- 200 a year are needed.
- This part lines the face of a clamp's pusher, which presses a laminate box of battery cells against a fixed stop with 200 N.
- The box is 79 mm high. It must not slide along the face when the table under it speeds up or brakes at 5.5 m/s2. With 30 kg on the table that is 165 N, shared equally by this face and the stop's.
- Pusher face: flat aluminium, 150 mm wide, from 2 to 78.2 mm above the table (datum: table top and the pusher's middle).
- The pusher's four countersinks, 11.3 mm across, lie 9 mm left and right of the middle, at 18 and 30.7 mm height. Their screws must stay reachable.
- The pusher may stand up to 4 mm off the box.
- Dry, with some weld spatter.

Each face has to hold 83 N by friction under 200 N of pressure, so it needs a coefficient of at least 83 / 200 = 0.42. Bare aluminium on laminate can't be trusted for that; dry rubber normally gives more than 0.5.

NBR sheet, 2 mm thick, covers the whole 150 x 76.2 mm face. It is thin enough not to let the box rock, and well inside the 4 mm allowed. The pressure is only about 0.02 MPa, so the sheet hardly creeps.

One opening, 32 x 26.7 mm with 6 mm corner radii, clears all four countersinks by more than 1 mm. The pusher can so be unscrewed without peeling off the glued rubber. The outline and the opening are cut by laser in one pass, without a die.

The part in CadQuery (millimetres):

```python
"""Pusher facing."""

import cadquery as cq

BAR = 12.7
FACING = 2
PUSHER = (150, 76.2)
PUSHER_LIFT = 2
CLAMP_PLATE_T = BAR
ROD_Z = 18


def both(half):
    return (-half, half)


def span(pair):
    return pair[1] - pair[0]


def middle(pair):
    return (pair[0] + pair[1]) / 2


def block(x, y, z):
    return (
        cq.Workplane("XY", origin=(middle(x), middle(y), z[0]))
        .rect(span(x), span(y))
        .extrude(span(z))
    )


def slab(x, y, z, radius):
    """A block with round upright corners."""
    return block(x, y, z).edges("|Z").fillet(radius)


facing = block(
    both(PUSHER[0] / 2), (PUSHER_LIFT, PUSHER_LIFT + PUSHER[1]), (0, FACING)
).cut(slab(both(16), (ROD_Z - 7, ROD_Z + CLAMP_PLATE_T + 7), (0, FACING), 6))

result = facing
```
